Crop liquid leaves a drone's 25 L tank through a neck at its lowest face, closed by a screw cap that carries the hose fitting. The tank is moulded polyethylene, and its wall can't be formed accurately enough for a thread. Datum: the tank's underside.

- Tank: 3 mm wall with a 32 mm hole.
- Cap: 40 mm thread, 3 mm pitch. Its skirt reaches 15.4 mm up from the neck's mouth.
- Gasket: a flat ring, 40 × 28 mm, pressed against the mouth, 27 mm below the tank.
- Liquid: 6 L/min of pesticide mix, under about 0.3 m of head. The hose tugs at the cap in flight.
- The joint with the tank must never leak or need resealing.
- The tank must drain through it.
- Quantity: 200 a year.

A joint that never needs resealing means welding, and only polyethylene welds to a polyethylene tank. So the neck is HDPE, spun against the tank until the faces melt together. That asks for a round part, and for 200 a year turning from bar gives it, thread included, without a mould.

A flange 52 mm across and 4 mm thick offers about 1,300 mm² to weld, far more than the small head of liquid needs, so it can take the hose's tugs. A spigot of 31.9 mm centres it in the tank's hole and is as long as the wall is thick.

The bore is 28 mm, equal to the gasket's, which leaves 6 mm of plastic under the thread's crests. The thread runs 18.5 mm, past the end of the cap's skirt, so the gasket is squeezed before the cap runs out of thread. A taper at the mouth starts the cap and leaves a flat rim 4.5 mm wide for the gasket.

The model, in FreeCAD:

```python
"""Outlet neck, drawn upside down: its mouth is at z = 0, and the tank's underside at z = -27."""

import FreeCAD as App
import Part
from FreeCAD import Vector

TANK_WALL = 3
OUTLET_D = 40
OUTLET_H = 27
NECK_RIM = 6
LID_WALL = 6
NECK_FLANGE_T = 4
NECK_SPIGOT_WALL = 2


def turn(profile):
    """Revolves a closed run of (diameter, place along the axis)."""
    points = [Vector(d / 2, 0, at) for d, at in profile]
    section = Part.Face(Part.makePolygon(points + points[:1]))
    return section.revolve(Vector(0, 0, 0), Vector(0, 0, 1), 360)


def neck_spigot(d):
    return d - 2 * (NECK_RIM - NECK_SPIGOT_WALL)


def neck_outside(d, height):
    """A threaded neck from its mouth at z = 0 down to the flange that is spin-welded to the tank, and the spigot that centres it."""
    flange, spigot = d + 2 * LID_WALL, neck_spigot(d) - 0.1
    return [(d - 3, 0), (d, -1.5), (d, NECK_FLANGE_T - height), (flange, NECK_FLANGE_T - height), (flange, -height), (spigot, -height), (spigot, -height - TANK_WALL)]


def neck_inside(d, seat=None):
    """From the mouth down to the bore; seat: the diameter and depth of a recess in the mouth, which this neck does without."""
    bore = d - 2 * NECK_RIM
    return [(seat[0], 0), (seat[0], -seat[1]), (bore, -seat[1])] if seat else [(bore, 0)]


d = OUTLET_D
height = OUTLET_H
seat = None

neck = turn([(d - 2 * NECK_RIM, -height - TANK_WALL), *neck_inside(d, seat)[::-1], *neck_outside(d, height)])

result = neck
Part.show(result)
```
